- Upright shaft of a hand-driven toy. It carries two gears, and a loose rotor turns on its top end.
- Datum: the table, z = 0. The shaft must not touch it.
- Bearings: 7.8 mm round ABS holes at z = 0 to 10 and z = 20 to 30. The upper one has a recess in its underside, 8.6 mm wide and 1.2 mm deep, to stop the shaft from rising. It is lowered over the shaft.
- Lower gear: pushed on from below, bore from z = 10.0 to 14.1, with a 4.6 mm counterbore 1 mm deep in its top. It rests on the lower bearing.
- Upper gear: pushed down from above until its hub's underside is at z = 45.5. Its bore then ends at z = 49.6.
- Rotor: 7.8 mm round hole, z = 53.2 to 63.2.
- Both gears fit the kit's cross section, 7.6 mm over the tips with 1.8 mm ribs.
- 0.1 N m. The rotor presses sideways with up to 21 N at z = 58, and a pin on the upper gear takes 17 N of that back at the same height. Top below z = 75.
- 50,000 a year.

Three stops on one cross-shaped shaft set every height, and the order of assembly sets their diameters.

- The lower gear stops at a 4.4 mm shoulder, 1 mm thick, sunk in its counterbore.
- An 8.4 mm flange, 1 mm thick, starts at z = 20. It is wider than the bearing hole, so it holds the shaft down, with 0.2 mm of play in the recess.
- The upper gear lands on a disc of 7.4 mm, small enough for the upper bearing to pass over it.

The shaft is 64.4 mm long, from z = 0.6 to 65.0, so it clears the table and fills the rotor's hole. Full torque gives about 7 MPa in twist. The rotor bends the shaft most just above the upper gear: 21 × (58 − 49.6) = 176 N mm, about 10 MPa. Acetal is strong enough and slides on ABS without grease. The mould parts lengthwise and gates on the foot, where a stub stays off the table.

The model, in CadQuery:

```python
"""Vertical axle. Here z = 0 is its foot, 0.6 mm above the table. The shoulder stands in the lower gear, the flange runs under the upper bearing, and the seat carries the upper gear."""

import math
import cadquery as cq

GRID = 10  # hole pitch and beam section
HALF = GRID / 2
BORE = 7.8  # the kit's round hole
LEAD = 0.3  # lead-in chamfer
PLAY = 0.2  # running clearance
AXLE_D, CROSS_RIB = BORE - PLAY, 1.8
SHAFT_L = 64.4  # whole length
AXLE_EDGE = 0.35
SEAT_D, SEAT_T = 7.4, 1.2  # a disc between the ribs: it passes a round hole and stops a wheel's back
SHOULDER_D, SHOULDER_T = 4.4, 1  # a smaller one, sunk in the lower gear's web
FLANGE_D, FLANGE_T = 8.4, 1  # takes the vertical axle's upward thrust, in the recess under the upper bearing
WEB_TOP = 3.9
HUB_PROUD = 0.2  # thrust face that keeps the lower gear's teeth off the bearing
INPUT_Z = 2.5 * GRID
LOWER_GEAR_Z, UPPER_GEAR_Z = GRID + HUB_PROUD, 45.7
SHAFT_FOOT = 0.6  # keeps the gate's stub off the table


def cross(rib, diameter):
    """The kit's axle section."""
    r, h = diameter / 2, rib / 2
    tip = math.sqrt(r**2 - h**2)
    return (
        cq.Workplane("XY")
        .moveTo(tip, -h)
        .threePointArc((r, 0), (tip, h))
        .lineTo(h, h)
        .lineTo(h, tip)
        .threePointArc((0, r), (-h, tip))
        .lineTo(-h, h)
        .lineTo(-tip, h)
        .threePointArc((-r, 0), (-tip, -h))
        .lineTo(-h, -h)
        .lineTo(-h, -tip)
        .threePointArc((0, -r), (h, -tip))
        .lineTo(h, -h)
        .close()
    )


length = SHAFT_L
collars = [
    (LOWER_GEAR_Z + WEB_TOP - SHOULDER_T - SHAFT_FOOT, SHOULDER_D, SHOULDER_T),
    (INPUT_Z - HALF - SHAFT_FOOT, FLANGE_D, FLANGE_T),
    (UPPER_GEAR_Z - HUB_PROUD - SEAT_T - SHAFT_FOOT, SEAT_D, SEAT_T),
]

r = AXLE_D / 2
axle = (
    cross(CROSS_RIB, AXLE_D)
    .extrude(length)
    .edges("|Z")
    .filter(lambda e: math.hypot(e.Center().x, e.Center().y) > r / 2)
    .fillet(AXLE_EDGE)
    .faces("<Z or >Z")
    .edges()
    .chamfer(LEAD)
)
for height, diameter, thickness in collars:
    axle = axle.union(
        cq.Workplane("XY", origin=(0, 0, height)).circle(diameter / 2).extrude(thickness)
    )

result = axle
```
